Design the top member of a double door's frame in a cleanroom air shower.

Datum: middle of the opening's top edge at the outer wall face; x across, y inward, distances down.

- The opening is 1640 wide. A 3 mm packer lies above the member. At each end it meets an upright with a visible face 31 wide.
- The leaves' tops are 27 down; their inner faces, at y = 35, close on a seal with 4 of room.
- Inside the member lies a tapped bar, 31.75 high, 15.9 thick, 1460 long. M6 bolts enter it from above at x = ±215, ±450, ±700, y = 50.
- From the chamber side, 20.9 down, it takes the lock's M6 screws (x = 102, 172, 242) and the closers' M8 screws (x = ±550, ±634).
- A 16 mm snap-in cap closes a hole in the chamber side at x = -70, 20.9 down.
- An 8 mm door bolt rises 20 at x = -12, y = 12.5. Door contacts of 10 mm sit at x = ±100, y = 12.5, with leads going up.
- A pull on the locked door loads the lock with 360 N toward the outside.
- 200 a year; wiped with isopropanol.

A lip over the wall, a face for the leaves and a stop with room for the bar all run the full length, so this is an extrusion. I choose 6063-T6 with 2 mm walls, anodised against wiping.

The visible face runs from 10 above the opening's edge to 21 below it, matching the uprights' 31. Mitred ends then close the corners without covers. The stop begins at y = 39, which gives the seal its 4 mm, and hangs 40 down to y = 60. Its hollow is 17 deep and takes the 15.9 bar. The lock's pull presses on the wall that this bar backs.

After sawing, the rest is drilling and one slot: 6.6 holes for M6, 9 for M8, 10 for the contacts, 10.5 above them for their leads and 16 for the cap. The bolt's slot is 9 x 15. It is close across the door's thickness, so that the leaf does not rattle, and loose sideways, where the leaf's position varies.

CAD program (build123d, mm):

```python
"""Frame head, about the brief's datum. It is drawn along z, which is the brief's x; here x points down and y inward."""

from build123d import *

CLEAR = {3: 3.4, 4: 4.5, 5: 5.5, 6: 6.6, 8: 9, 10: 11}
WIDTH = 2400
CABINET = 380
PASSAGE = WIDTH - 2 * CABINET
LEAD_ROOM = 10.5
FRAME_LIP, FRAME_PROUD, FRAME_W, FRAME_DEPTH = 10, 10, 21, 60
PROFILE_WALL, PROFILE_R = 2, 0.5
SHIM = 3
BAR_H = 31.75
BAR_T = 15.875
BAR_DROP, BAR_Y = SHIM + PROFILE_WALL + BAR_H / 2, FRAME_DEPTH - PROFILE_WALL - BAR_T / 2
HEAD_FIXINGS = (-700, -450, -215, 215, 450, 700)
LEAF_T = 45
DOOR_SEAL_ROOM = 4
LEAF_IN = LEAF_T - FRAME_PROUD
LEAF_Y = LEAF_IN - LEAF_T / 2
STOP_W, STOP_Y = 40, LEAF_IN + DOOR_SEAL_ROOM
BOLT_X = 12
MORTISE_R = 3.5
BOLT_SLOT = (9, 15)
REED_X = 100
REED_D = 10
HEAD_PLUG_X, HEAD_PLUG_D = -70, 16
MAGNET_X = 172
SPACER_SCREWS = (-70, 0, 70)
SHOE = (612, 120)
SHOE_SCREWS = (-62, 22)


def at_x(x):
    """Sketch plane with axes y, z."""
    return Plane.YZ.offset(x)


def at_y(y):
    """Sketch plane with axes x, z; it faces -y."""
    return Plane.XZ.offset(-y)


def outline(*points):
    """A closed polygon as a face that looks up."""
    face = Face(Wire.make_polygon(points))
    return face if face.normal_at().Z > 0 else -face


def prism(plane, section, amount, both=False, mode=Mode.ADD):
    """Extrudes a section from a plane into the part being built."""
    extrude(plane * section, amount=amount, dir=plane.z_dir, both=both, mode=mode)


def holes(plane, points, d, reach=4):
    """Round holes that run so far to each side of a plane."""
    with BuildSketch(plane) as sketch:
        with Locations(*points):
            Circle(d / 2)
    extrude(sketch.sketch, amount=reach, both=True, mode=Mode.SUBTRACT)


def mitre(inner_length, reach=100):
    """Cuts both ends of a bar along z at 45 degrees; it has the given length at x = 0 and shortens toward +x."""
    half = inner_length / 2
    prism(Plane.XZ, outline((-reach, -half - reach), (reach, -half + reach), (reach, half - reach), (-reach, half + reach)), reach, both=True, mode=Mode.INTERSECT)


def frame_section():
    with BuildSketch() as section:
        Polygon((-FRAME_LIP, -FRAME_PROUD), (FRAME_W, -FRAME_PROUD), (FRAME_W, STOP_Y), (STOP_W, STOP_Y), (STOP_W, FRAME_DEPTH), (SHIM, FRAME_DEPTH), (SHIM, 0), (-FRAME_LIP, 0), align=None)
        offset(amount=-PROFILE_WALL, kind=Kind.INTERSECTION, mode=Mode.SUBTRACT)
        fillet(section.vertices(), PROFILE_R)
    return section.sketch


def cross_member(section, bolt_z):
    """The mitred member, with the slot that the door bolt shoots into."""
    extrude(section, amount=PASSAGE / 2 + FRAME_LIP, both=True)
    mitre(PASSAGE)
    with BuildSketch(at_x(FRAME_W)) as slot:
        with Locations((LEAF_Y, bolt_z)):
            RectangleRounded(*BOLT_SLOT, MORTISE_R)
    extrude(slot.sketch, amount=-PROFILE_WALL, mode=Mode.SUBTRACT)


def head_screws():
    """Places of the screws in the inner face of the head, by thread: the magnet's spacer, and the two closer shoes."""
    return {6: [MAGNET_X + x for x in SPACER_SCREWS], 8: [s * (SHOE[0] + x) for s in (1, -1) for x in SHOE_SCREWS]}


with BuildPart() as head:
    cross_member(frame_section(), -BOLT_X)
    holes(at_x(SHIM), [(BAR_Y, x) for x in HEAD_FIXINGS], CLEAR[6])
    holes(at_x(FRAME_W), [(LEAF_Y, s * REED_X) for s in (-1, 1)], REED_D)
    holes(at_x(SHIM), [(LEAF_Y, s * REED_X) for s in (-1, 1)], LEAD_ROOM)
    for d, xs in head_screws().items():
        holes(at_y(FRAME_DEPTH), [(BAR_DROP, x) for x in xs], CLEAR[d])
    holes(at_y(FRAME_DEPTH), [(BAR_DROP, HEAD_PLUG_X)], HEAD_PLUG_D)

result = head.part
```
